Between a wheelchair's rider and its right rear wheel goes a guard that keeps clothes and hands off the tyre. It bolts to the 22 mm back post, over 1.5 mm of cloth that it must clamp, with M5 screws at 21, 260 and 14, 308 mm (from the wheel's axle, forward along the top rail, which rises 3° to the front, and up square to it), and to a tab at 349, 178 mm whose outer face is 3 mm outboard of the post's centre plane. The top rail's upper face is at 169 mm, nothing may stand further than 40 mm outboard of that plane, and hips push with about 100 N. It gets wet and is wiped down; 300 a year.

A wide, thin panel that is knocked and washed suits polypropylene, which takes up hardly any water. I mould it 3 mm thick, in a grade with 30% glass. It fills the corner between back post and top rail, from just above the rail to 320 mm, with its upper front corner rounded to 25 mm.

The panel lies flat on the clothed post, 12.5 mm outboard of the centre plane, so the two post screws clamp the cloth directly. The tab's face is 9.5 mm further in. A boss of that length, 11 mm across, bridges the gap, so the bolt can be tightened without bowing the panel.

Flat sheet would flap between such distant screws. A curved lip, 14 mm high, runs across the panel on its wheel side and stiffens it. It tapers from 3 mm at the root to 2.2 mm, to leave the mould easily, and ends in round posts instead of sharp corners. At rest it reaches about 30 mm outboard, within the 40 allowed. A low bead runs beside it.

The glass is there for the hips' push, under which the panel fails in plain polypropylene (about 1300 MPa stiff). As a beam 330 mm long from post to tab, with about 3200 mm⁴ in sheet and lip, it bows 100 × 330³ / (48 × 1300 × 3200) = 18 mm under 100 N, and the flat 80 mm between lip and tab adds about 10. The lip then stands about 58 mm outboard, and its edge sees about 38 MPa, where the plain plastic yields at some 30. With 30% glass it is about 6000 MPa stiff and 80 MPa strong: the panel bows 28 × 1300 / 6000 = 6 mm, which keeps the lip at about 36 mm, and the 38 MPa is under half the strength. The price is that it forgives knocks less than plain polypropylene, which bends before it cracks.

The part in build123d (millimetres):

```python
"""Right guard, moulded in polypropylene with 30% glass. From the wheel's axle, x runs forward along the top rail and y up square to it; z runs outboard from the panel's inner face, which lies 12.5 mm outboard of the post's centre plane."""

import math
from collections import namedtuple
from functools import cache
from build123d import *

DRAFT = 1
TUBE_D = 22
PLATE_T = 6
REAR_X, REAR_KNEE_Z, REAR_SLANT, POST_FOOT_Z, POST_LEAN = 75, 54, 27, 114, 9
GUARD_T, GUARD_SCREWS, GUARD_TAB = 3, (148, 196), (349, 178)  # up the back post; on the top rail
GUARD_EDGE = ((21, 170, 3), (-2, 320, 8), (150, 312, 300), (318, 290, 25), (322, 232, 40), (385, 170, 3))
LIP_CENTRE, LIP_R, LIP_FROM, LIP_TO, LIP_H = (-58, -159), 468, 45.5, 80.5, 14
GUARD_BEAD = 9  # a low bead runs this far above the lip
CLOTH_T = 1.5
Hole = namedtuple("Hole", "at along d depth tap ream sink pointed", defaults=(0, False, 0, False))  # tap: depth of thread; sink: countersink across; pointed: ends in the drill's cone
X = Vector(1, 0, 0)
Z = Vector(0, 0, 1)


def sin(degrees):
    return math.sin(math.radians(degrees))


def cos(degrees):
    return math.cos(math.radians(degrees))


def tan(degrees):
    return math.tan(math.radians(degrees))


def way(heading):
    return Vector(cos(heading), 0, sin(heading))


def xz(x, z, y=0):
    return Vector(x, y, z)


def outline(*corners):
    """A polygon; a third number rounds that corner."""
    area = sum(a[0] * b[1] - b[0] * a[1] for a, b in zip(corners, corners[1:] + corners[:1]))
    with BuildSketch() as shape:
        Polygon(*[c[:2] for c in corners[:: 1 if area > 0 else -1]], align=None)
        for x, y, r in (c for c in corners if len(c) > 2):
            fillet(shape.vertices().sort_by_distance((x, y, 0))[0], r)
    return shape.sketch


def drill(*holes):
    sinks = [Solid.make_cone(h.sink / 2 + 1, h.d / 2, (h.sink - h.d) / 2 + 1, Plane(h.at - h.along, z_dir=h.along)) for h in holes if h.sink]
    points = [Solid.make_cone(h.d / 2, 0, h.d / 2 / tan(59), Plane(h.at + h.along * h.depth, z_dir=h.along)) for h in holes if h.pointed]
    for cutters in filter(None, (sinks, points, [Solid.make_cylinder(h.d / 2, h.depth, Plane(h.at, z_dir=h.along)) for h in holes])):
        add(cutters, mode=Mode.SUBTRACT)


def cone(x, y, d, z_from, z_to, draft=DRAFT):
    """A drafted boss or pin, d across at z_from and slimmer at z_to."""
    height = abs(z_to - z_from)
    return Solid.make_cone(d / 2, d / 2 - height * tan(draft), height, Plane((x, y, z_from), X, Z * (z_to - z_from)))


POST_FOOT = xz(REAR_X - (POST_FOOT_Z - REAR_KNEE_Z) * tan(REAR_SLANT), POST_FOOT_Z)
POST_UP = way(90 + POST_LEAN)
GUARD_HOLES = [(*tuple(POST_FOOT + POST_UP * up)[::2], 5.5) for up in GUARD_SCREWS] + [(*GUARD_TAB, 5.5)]
GUARD_OUT = TUBE_D / 2 + CLOTH_T
GUARD_BOSS = GUARD_OUT - PLATE_T / 2


@cache
def make_right_guard():
    with BuildPart() as guard:
        extrude(outline(*GUARD_EDGE), GUARD_T)
        with BuildSketch(Plane((*LIP_CENTRE, 0), (cos(LIP_FROM), sin(LIP_FROM), 0), (sin(LIP_FROM), -cos(LIP_FROM), 0))) as lip:
            add(outline((LIP_R - 1.5, GUARD_T), (LIP_R + 1.5, GUARD_T), (LIP_R + 1.1, GUARD_T + LIP_H, 0.8), (LIP_R - 1.1, GUARD_T + LIP_H, 0.8)))
            add(outline(*((LIP_R + GUARD_BEAD + r, GUARD_T + z) for r, z in ((-2, 0), (2, 0), (0.8, 1.2), (-0.8, 1.2)))))
        revolve(lip.sketch, Axis((*LIP_CENTRE, 0), Z), LIP_TO - LIP_FROM)
        for angle in (LIP_FROM, LIP_TO):
            for r, d, height in ((LIP_R, 4, LIP_H + 0.2), (LIP_R + GUARD_BEAD, 4.4, 1.4)):
                add(cone(LIP_CENTRE[0] + r * cos(angle), LIP_CENTRE[1] + r * sin(angle), d, GUARD_T, GUARD_T + height, 2))
        add(cone(*GUARD_TAB, 11, 0, -GUARD_BOSS))
        drill(*(Hole((x, y, GUARD_T), -Z, d, GUARD_T + GUARD_BOSS) for x, y, d in GUARD_HOLES))
    return guard.part


result = make_right_guard()
```
